This is a visible sleeve on the upper arm of a life-size figure, 300 a year. A steel bar inside carries all load, so the sleeve only has to look right and survive knocks and wiping.

Heights are from the elbow shell's top edge, on the sleeve's axis. The elbow shell is 70 mm across, 3 thick, with a 59.2 mm opening. At 142 mm the shoulder shell begins: 78 mm across at its hem, 3 thick, with a 62.2 mm opening. The shell is cut flat and open on the torso's side, 23.8 mm from the axis, so that a 40 mm gap breaks the opening's rim. It must come off upward by hand, as it hides screws. A centring disc, 54.8 mm across and 6 thick, sits at the top between 142 and 148 and holds the sleeve on the bar. Inside run the 20 mm square bar, 6 mm off the axis, and a cable whose 10 mm plug passes 19.5 mm off the axis.

Everything about this sleeve is round, and a lathe needs no mould, so I turn it from ABS tube and paint it.

The outside tapers from 72 mm at the shoulder to 64 at the elbow, between the two neighbouring shells. The plug reaches 24.5 mm from the axis, so a 54 mm bore passes it with 2.5 to spare.

At the bottom, a 59 mm spigot, 4 long, drops into the elbow's opening and is bonded there. At the top, a 62 mm spigot stands up 6 mm. Just above the shoulder shell's 3 mm wall it has a bead of 0.7 mm. That is 1.2 mm more across than the opening. The gap on the torso's side lets the opening's rim spread, so the shell snaps over the bead and pulls off again without tools; a closed rim would be far too stiff for that. The spigot is bored to 55 mm, 6 deep, as the seat for the centring disc.

The model, in CadQuery:

```python
"""Upper arm."""

import cadquery as cq

WALL = 3
PLATE = 6
ELBOW_Z = 888
SLEEVE_Z = 1071
UPPER_ARM_R, LOWER_ARM_R, ARM_BORE, SPIGOT = 36, 32, 54, 4
TOP_SPIGOT_D, LOW_SPIGOT_D, DISC_SEAT = 62, 59, 55
TOP_SPIGOT = 6
BEAD = 0.7
ELBOW_UP = 41

UPPER_ARM_L = SLEEVE_Z - ELBOW_Z - ELBOW_UP
UPPER_ARM_LINE = [(ARM_BORE / 2, -SPIGOT), (LOW_SPIGOT_D / 2 - 0.5, -SPIGOT), (LOW_SPIGOT_D / 2, 0.5 - SPIGOT), (LOW_SPIGOT_D / 2, 0), (LOWER_ARM_R, 0),
                  (UPPER_ARM_R, UPPER_ARM_L), (TOP_SPIGOT_D / 2, UPPER_ARM_L), (TOP_SPIGOT_D / 2, UPPER_ARM_L + WALL), (TOP_SPIGOT_D / 2 + BEAD, UPPER_ARM_L + WALL + BEAD),
                  (TOP_SPIGOT_D / 2 + BEAD, UPPER_ARM_L + WALL + BEAD + 0.3), (TOP_SPIGOT_D / 2 - 0.3, UPPER_ARM_L + TOP_SPIGOT),
                  (DISC_SEAT / 2, UPPER_ARM_L + TOP_SPIGOT), (DISC_SEAT / 2, UPPER_ARM_L + TOP_SPIGOT - PLATE), (ARM_BORE / 2, UPPER_ARM_L + TOP_SPIGOT - PLATE)]

# (radius, z) corners, revolved about z
result = cq.Workplane("XZ").polyline(UPPER_ARM_LINE).close().revolve(360, (0, 0, 0), (0, 1, 0))
```
